A drone lands on two 8 mm tubes that lie along the ground, and each hangs from two legs of 10 mm tube. We need the fitting between leg and ground tube, 320 a year. From the point where the two axes cross, the leg rises at 4 degrees from square, leaning toward the middle of the ground tube, and its end stops 7.5 mm short of that point. The ground tube runs straight through, and must come out again when it is bent. The ground is 7 mm below its axis, and a foam sleeve begins 12.9 mm from the crossing on the outer side. In a hard landing a leg brings down about 340 N. Wet grass, mud and boat decks are normal.

Two accurate bores, 4 degrees from square, in a piece that takes knocks: I mill it from 6061-T6, bore it in a jig and leave it bare. The foot is 24 mm long, so it ends 0.9 mm short of the sleeve, and 12 mm high, which keeps it 1 mm off the ground. The ground tube slides through an 8.1 mm bore and is held by one M3 set screw from the side, so a tube bent at one end slides out that way once the sleeve at its other end is off. One that is bent between the legs, or at both ends, won't pass 24 mm of bore with 0.1 mm of play: it is first sawn through between the legs, any bend there is cut out, and the straight ends are drawn outward through the bores. The leg is bonded into a 10.1 mm socket, 11.5 mm deep, in a 14 mm wide upright, with nearly 2 mm of wall round it. The socket's floor lies 7.5 mm above the tube's axis. That leaves at least 3 mm of metal over the bore, for which 340 N on the leg's end is a light load. The long edges are rounded to 5 mm so that grass doesn't catch.

The part in CadQuery (millimetres):

```python
"""Skid tee."""

import cadquery as cq

GLUE = 0.1
CORNER_R = 3
LEG_D = 10
LEG_LEAN = 4
SKID_D = 8
TEE_L, TEE_H, TEE_W, TEE_TOP, TEE_ROUND, TEE_SOCKET = 24, 12, 14, 19, 5, 11.5


def lean(body):
    return body.rotate((0, 0, 0), (0, 0, 1), LEG_LEAN)


leg = lean(cq.Workplane("XY").box(TEE_W, TEE_TOP, TEE_W, centered=(True, False, True)))
socket = lean(
    cq.Workplane("XZ", origin=(0, TEE_TOP, 0)).circle((LEG_D + GLUE) / 2).extrude(TEE_SOCKET)
)
skid = cq.Workplane("YZ").circle(SKID_D / 2 + 0.05).extrude(TEE_L / 2, both=True)
inner_corners = cq.selectors.BoxSelector(
    (-TEE_L / 2 + 1, 0, -1), (TEE_L / 2 - 1, TEE_H / 2 + 1, 1)
)

tee = (  # x runs along the skid, y up
    cq.Workplane("XY")
    .box(TEE_L, TEE_H, TEE_W)
    .union(leg)
    .edges("|Z")
    .edges(inner_corners)
    .fillet(CORNER_R)
    .faces("|Z")
    .edges("not(<X or >X or >Y)")
    .fillet(TEE_ROUND)
    .cut(skid)
    .cut(socket)
    .cut(cq.Workplane("XY").circle(3 / 2).extrude(TEE_W))
)

result = tee
```
